- Links a cabinet's base to its door, and stops the door at 120°.
- Datum: the door's hinge axis, with the door shut. The stay's fixed pivot lies 226 toward the lock side and 63 into the cabinet.
- Its other end carries a runner in a track on the door, 29.5 inside the hinge axis. The runner is 645 from the hinges with the door shut and 230 at 120°, where the track's slot ends.
- Pivot: a bush 12 across, between nylon washers 24 across.
- Runner: a like bush, held down on the stay by an M6 screw from above. The track pulls it 3.8 above the stay. Only 10 is free below the stay.
- A door rail stands 20 from the runner's axis, at the stay's level.
- Load: 100 N on the open door's edge pulls the stay with 965 N.
- Slides on nylon at every opening. 300 a year.

A straight flat link is enough, as the load is a pull from end to end. It is laser cut from 2.66 steel and zinc plated, which leaves thin, smooth faces for the nylon washers.

- **Length:** the given pivot and runner positions are 420 apart, shut and open alike: √(419² + 33.5²) = 420.
- **Width 32, with round ends:** the 24 washers lie fully on the metal with 4 to spare. The end's radius of 16 also passes the door rail, 20 away, by 4.
- **Pivot hole:** 12.3 for the 12 bush. Beside it the pull makes 965 / ((32 − 12.3) × 2.66) = 18 MPa.
- **Runner end:** a hole of 8.7 takes a pressed-in M6 nut. It is 4 high, fits the 10 below, and needs no spanner. The track pulls 5.2 above the stay's middle and bends it, across the hole, with 965 × 5.2 / ((32 − 8.7) × 2.66² / 6) = 183 MPa. The pull itself adds 965 / ((32 − 8.7) × 2.66) = 16 MPa there, which makes 199 MPa, under the steel's yield of 235.

CAD program (CadQuery, mm):

```python
"""Door stay. Origin on the fixed pivot's axis, not the door's hinge, at the stay's underside; z is up, and the runner's end lies toward -X."""

import cadquery as cq

HEAVY_T = 2.66
CLINCH = {4: (5.4, 7.9, 2), 5: (6.4, 8.7, 2), 6: (8.7, 11, 4)}  # clinch nuts: hole, body, height
CLINCH_HOLE = CLINCH[6][0]
STAY_L = 420
STAY_W = 32
BUSH_D = 12
BUSH_PLAY = 0.3

result = (
    cq.Workplane("XY")
    .center(-STAY_L / 2, 0)
    .slot2D(STAY_L + STAY_W, STAY_W)
    .extrude(HEAVY_T)
    .cut(cq.Workplane("XY").circle((BUSH_D + BUSH_PLAY) / 2).extrude(HEAVY_T))
    .cut(cq.Workplane("XY").center(-STAY_L, 0).circle(CLINCH_HOLE / 2).extrude(HEAVY_T))
)
```
